Sixty times a year a measuring machine's tower needs a rear wall, to close a front shell whose rim stands at y = 191 mm, 270 mm wide about x = 27, with its top at z = 1,575 and top corners of 35 mm radius. A drive reaches out through the wall's lower part under a moulded hood, 258 mm wide with 3 mm walls, that is cemented to the wall's outside from z = 216 up to z = 411; M5 threads for fixing lie behind the wall at x = −45 and 95, z = 1,516, and at x = −68, z = 480. The drive's motor and brake, under the hood, give off heat that rises into the tower and must escape, and the wall carries only the hood.

The rim that it closes is flat, so the wall is a flat ABS sheet, 3 mm thick and cut on a router, with no mould to pay for. A laser would melt the edges and give off poisonous fumes, hydrogen cyanide among them. ABS also bonds well to the hood.

The outline repeats the shell's rim, 270 mm wide with 35 mm corners at the top. From the lower edge an opening 252 mm wide rises to z = 405 for the drive. This is the hood's inside width, so the hood's side walls land on the strip left at each side, and its top edge on the sheet above the opening. The strips are only 9 mm wide, and the cemented hood stiffens them.

Warm air collects at the top of the tower. Six slots of 170 × 8 mm, between z = 1,380 and 1,480, let it out through about 8,000 mm². Three M5 screws hold the wall, two at the top and one just above the hood.

CAD program (build123d, mm):

```python
"""Tower back."""

from build123d import *

PLATE_T = 12
WALL = 3
BODY_Z = (-157, 268)
TOWER_X = 27
TOWER_HALF = 135
TOWER_SEAM = 191
TOWER_TOP, TOWER_CROWN, VENT, VENTS_Z = 1575, 35, (170, 8), range(1380, 1481, 20)
HUMP_AT, HUMP_R, HUMP_HALF, HUMP_HEM = (165, 49), 363, 129, 216
BASE_TOP = BODY_Z[1] + PLATE_T
POST_L = 1230
POSTS_AT = [(78, -49, 0), (-68, 118.5, 90)]
POST_TOP = BASE_TOP + POST_L
TOWER_STAY_Z = 480
TOWER_SCREWS_X = (-45, 95)
CLEAR = {3: 3.4, 4: 4.5, 5: 5.5, 6: 6.6, 8: 9, 10: 11}
Y = Vector(0, 1, 0)
UP = (Align.CENTER, Align.CENTER, Align.MIN)
CUT = Mode.SUBTRACT


def frame(origin, z, x=None):
    """A place whose z points out of a face."""
    return Plane(origin, x_dir=x, z_dir=z).location


def each(places, pattern):
    return [a * b for a in places for b in pattern]


TOWER_HOLES = [frame((x, TOWER_SEAM, POST_TOP + PLATE_T / 2), Y) for x in TOWER_SCREWS_X]
TOWER_STAY = frame((POSTS_AT[1][0], TOWER_SEAM, TOWER_STAY_Z), Y)


def holes(places, d, z0, z1):
    with Locations(*each(places, [Pos(0, 0, z0)])):
        Cylinder(d / 2, z1 - z0, align=UP, mode=CUT)


def outline(points, radii=0):
    """A polygon with a radius at each corner."""
    radii = radii if isinstance(radii, list) else [radii] * len(points)
    if sum(a[0] * b[1] - a[1] * b[0] for a, b in zip(points, points[1:] + points[:1])) < 0:
        points, radii = points[::-1], radii[::-1]
    with BuildSketch() as shape:
        Polygon(*points, align=None)
        for point, radius in zip(points, radii):
            if radius:
                fillet(shape.vertices().sort_by_distance((*point, 0))[0], radius)
    return shape.sketch


half = [(HUMP_HALF - WALL, HUMP_AT[1] + HUMP_R - 7), (HUMP_HALF - WALL, HUMP_HEM), (TOWER_HALF, HUMP_HEM), (TOWER_HALF, TOWER_TOP)]
rim, radii = half + [(-x, z) for x, z in half[::-1]], [8, 1, 1, TOWER_CROWN]
with BuildPart() as panel:
    extrude(Plane.XZ.offset(-TOWER_SEAM) * Pos(TOWER_X, 0) * outline(rim, radii + radii[::-1]), WALL, dir=Y)
    holes(TOWER_HOLES + [TOWER_STAY], CLEAR[5], 0, WALL)
    with BuildSketch(Plane.XZ.offset(-TOWER_SEAM)):  # the warm air of motor and brake leaves here
        with Locations(*[(TOWER_X, z) for z in VENTS_Z]):
            SlotOverall(*VENT)
    extrude(amount=WALL, dir=Y, mode=CUT)

result = panel.part
```
